A small hinged pair of levers makes the upper swashplate ring turn with the rotor head while it slides and tilts. You have the upper lever.

Datum: where the head's M4 cross bolt, along Y, meets the mast axis. The hub boss there is 26 mm square, so its side face is at Y 13; it ends 10 mm below the bolt. The lever pivots on the bolt, outside that face and a 0.5 mm shim, on two 4 × 9 × 4 mm ball bearings. Its other end carries the knee, an M3 screw parallel to the bolt, 38 mm out, 7 mm down and centred on Y 0. The knee uses two 3 × 7 × 3 mm bearings in a fork with a 7 mm gap.

It rocks once a turn, up to 1,400 rpm. Over all collective and tilt it swings from 6° above level to 30° below. Allow 20 N sideways at the knee. Outdoors; 80 a year.

The pivot must sit beside the boss, yet the knee belongs on the centre plane, so the lever is cranked. The pivot end occupies Y 13.5 to 21.5, exactly two bearings wide. The knee end is 6 mm wide, again two bearings, which leaves 0.5 mm for a shim on each side in the fork. A 6 mm web, 17 to 23 mm along the lever from the pivot, joins them outside the boss. The boss's lower edge is √(13² + 10²) = 16.4 mm from the pivot, so the web clears it by 0.6 mm at any angle.

Two bearings side by side at each end resist the tilt that a sideways load causes. The centres are √(38² + 7²) = 38.6 mm apart.

I mill it from 6061-T6 along the bolt's axis: the outline, both seats and the knee's step from one face, then the pivot's step from the other. A square-ended cutter leaves the steps' inner corners sharp, as drawn. Loads are small, so the eyes need only about 2 mm of wall at the pivot and 1.7 mm at the knee. The seats are 0.03 mm over size for retaining compound, which spares such thin walls a press fit.

The model, in build123d:

```python
"""Driver arm."""

import math
from functools import cache
from build123d import *

BOND = 0.03                                      # play in a seat that takes retaining compound
HUB_BOSS = 13
LINK_R = 38
DRIVER_BEARING, KNEE_BEARING, SHIM = (4, 9, 4), (3, 7, 3), 0.5    # 684 and 683
KNEE_DROP = 7
DRIVER_CRANK = (17, 23)
SWASH_BEARING = (40, 52, 7)
SWIVEL = (20, 35, 16, 12, 29)
MAST_BEARING = (15, 32, 9)
LOWER_SEAT, DRIVER_SEAT, KNEE_SEAT, SWASH_BORE, SWIVEL_SEAT = (size[1] + BOND for size in (MAST_BEARING, DRIVER_BEARING, KNEE_BEARING, SWASH_BEARING, SWIVEL))
Y = Vector(0, 1, 0)


def facing(at, normal):
    """A place whose Z is the outward normal of a face."""
    return Plane(at, z_dir=normal).location


def wrap(circles):
    """A face inside a band that is led anticlockwise round circles (x, y, radius); it passes behind those of negative radius."""
    normals = []
    for (x0, y0, r0), (x1, y1, r1) in zip(circles, circles[1:] + circles[:1]):
        normals.append(math.atan2(y1 - y0, x1 - x0) - math.acos((r0 - r1) / math.hypot(x1 - x0, y1 - y0)))
    runs = []
    for k, (x, y, r) in enumerate(circles):
        sweep = math.copysign((math.copysign(1, r) * (normals[k] - normals[k - 1])) % math.tau, r)
        runs.append([Vector(x + r * math.cos(a), y + r * math.sin(a)) for a in (normals[k - 1] + sweep * s for s in ((0, 0.5, 1) if r else (0,)))])
    return joined(runs)


def joined(runs):
    edges = [Edge.make_three_point_arc(*run) for run in runs if len(run) == 3]
    edges += [Edge.make_line(a[-1], b[0]) for a, b in zip(runs, runs[1:] + runs[:1]) if (a[-1] - b[0]).length > 1e-6]
    face = Face(Wire(edges))
    return face if face.normal_at().Z > 0 else -face


def spun(profile):
    """The solid that a profile of (radius, z) sweeps about Z."""
    return Solid.revolve(Face(Wire.make_polygon([(r, 0, z) for r, z in profile])), 360, Axis.Z)


def bore(d, depth, lead=0.0):
    """Cuts a flat-bottomed hole into the face at each present location."""
    mouth = [(d / 2 + lead, 0), (d / 2, -lead)] if lead else [(d / 2, 0)]
    add(spun([(0, 0), *mouth, (d / 2, -depth), (0, -depth)]), mode=Mode.SUBTRACT)


@cache
def make_driver_arm():
    """Origin on the hub's cross bolt; X runs to the knee."""
    reach, near, knee = math.hypot(LINK_R, KNEE_DROP), HUB_BOSS + SHIM, KNEE_BEARING[2]
    far = near + 2 * DRIVER_BEARING[2]
    with BuildPart() as arm:
        with BuildSketch(Plane.XZ.offset(knee)):
            add(wrap([(0, 0, 6.5), (reach, 0, 5.2)]))
        extrude(amount=-knee - far)
        with Locations((DRIVER_CRANK[0], near, 0)):      # cranked round the hub's boss
            Box(2 * reach, far, 2 * far, align=(Align.MAX, Align.MAX, Align.CENTER), mode=Mode.SUBTRACT)
        with Locations((DRIVER_CRANK[1], knee, 0)):
            Box(reach, far, 2 * far, align=(Align.MIN, Align.MIN, Align.CENTER), mode=Mode.SUBTRACT)
        with Locations(facing((0, far, 0), Y)):
            bore(DRIVER_SEAT, far)
        with Locations(facing((reach, knee, 0), Y)):
            bore(KNEE_SEAT, 2 * knee)
    return arm.part


result = make_driver_arm()
```
